- The rear door of a drone's battery cage. The crew removes it by hand in the field, and nothing loose may get lost.
- Datum: middle of the door's lower edge, on the cage floor; x across, z up.
- It closes against two square posts, 12.7 mm wide, centred at x = ±86. Each has an M4 thread at z = 79.
- Room above the floor: 165 mm.
- Two packs stand behind it, 155 mm high and 147 mm wide together. Their 6.5 mm leads come out rearward at z = 151, between x = -47 and 47.
- Load: the packs, 4.5 kg each, press on it through a pad 140 mm wide and 9 mm high, centred at z = 79. Take 3 g, or 265 N.
- The packs need cooling air. Outdoor use, 60 a year.

Only two threads hold this door, both at mid height, so the sheet must span the posts by itself. With 265 N spread over 140 mm, the moment at the middle is 132 × (86 - 35) = 6.7 N m. The weakest cut follows the slots: about 15 mm of metal below them, 12 between the rows and 3 under the notch. At 3.04 mm thick those 30 mm see about 146 MPa on average, roughly half the yield of 6061-T6. The pad presses on the strip between the rows, which sees more, so the door needs a load test.

It is a flat laser-cut plate, 184.7 × 158 mm, with no bends and no tooling. Two 6.35 mm holes are reamed to take press-in captive screws with knobs, so the crew needs no tool and drops nothing.

Two rows of seven slanted slots, 8 mm wide, let air reach the packs and save mass. A notch 110 mm wide and 12 mm deep in the top edge lets the door go on and off round the leads. Its cut edge lies only 1.75 mm below them (151 - 3.25 - 146); left bare, it could chafe them through in flight and short the packs. So a U-shaped rubber edging, 1.5 mm thick, is glued over it all along the notch. That leaves 0.25 mm under the leads, and when they shake they touch rubber, not metal. The plate is anodised for outdoor use, before the edging goes on.

The part in FreeCAD (millimetres):

```python
"""Battery door, drawn flat: y is the brief's z, and z runs outward from the posts' faces."""

import FreeCAD as App
import Part
from FreeCAD import Vector

CLEAR = {2.2: 2.6, 3: 3.4, 4: 4.5}  # clearance holes


def corners(x, y):
    return [(-x, -y), (x, -y), (x, y), (-x, y)]


CAGE_POSTS = corners(86, 102)
POST_W = 12.7
PANEL_T, PANEL_H, RACK_T = 1.52, 158, 3.04
PANEL_ROWS, SLOT_L, SLOT_ANGLE, END_SLOTS, DOOR_NOTCH = [44, 114], 66, 60, (7, 18, 8), (110, 12)
DOOR_SCREW_Z = PANEL_H / 2
DOOR_SCREW_HOLE = 6.35
CAGE_X = CAGE_POSTS[2][0] + POST_W / 2


def rounded_plate(width, height, radius, thickness, y):
    """Plate centred on x = 0, with its low edge at y and its upright edges rounded."""
    box = Part.makeBox(width, height, thickness, Vector(-width / 2, y, 0))
    upright = [e for e in box.Edges if e.BoundBox.ZLength > thickness / 2]
    return box.makeFillet(radius, upright)


def slot(length, width, thickness):
    """Round-ended slot along x, centred on the origin."""
    r = width / 2
    c = length / 2 - r
    wire = Part.Wire([
        Part.LineSegment(Vector(-c, -r, 0), Vector(c, -r, 0)).toShape(),
        Part.Arc(Vector(c, -r, 0), Vector(c + r, 0, 0), Vector(c, r, 0)).toShape(),
        Part.LineSegment(Vector(c, r, 0), Vector(-c, r, 0)).toShape(),
        Part.Arc(Vector(-c, r, 0), Vector(-c - r, 0, 0), Vector(-c, -r, 0)).toShape(),
    ])
    return Part.Face(wire).extrude(Vector(0, 0, thickness))


def panel(half_width, screw_x, screw_z, slots, pitch, slot_w, notch=None, hole=CLEAR[3], thickness=PANEL_T):
    part = rounded_plate(2 * half_width, PANEL_H, 2, thickness, 0)
    slanted = slot(SLOT_L, slot_w, thickness).rotated(Vector(0, 0, 0), Vector(0, 0, 1), SLOT_ANGLE)
    cuts = []
    for z in PANEL_ROWS:
        for i in range(slots):
            cuts.append(slanted.translated(Vector((i - (slots - 1) / 2) * pitch, z, 0)))
    for s in (-1, 1):
        for z in screw_z:
            cuts.append(Part.makeCylinder(hole / 2, thickness, Vector(s * screw_x, z, 0)))
    if notch:
        cuts.append(rounded_plate(notch[0], 2 * notch[1], 5, thickness, PANEL_H - notch[1]))
    return part.cut(cuts)


# After anodising, a U-shaped rubber edging, 1.5 thick, is glued all along the notch, under the packs' leads
result = panel(CAGE_X, CAGE_POSTS[2][0], [DOOR_SCREW_Z], *END_SLOTS, DOOR_NOTCH, DOOR_SCREW_HOLE, RACK_T)
Part.show(result)
```
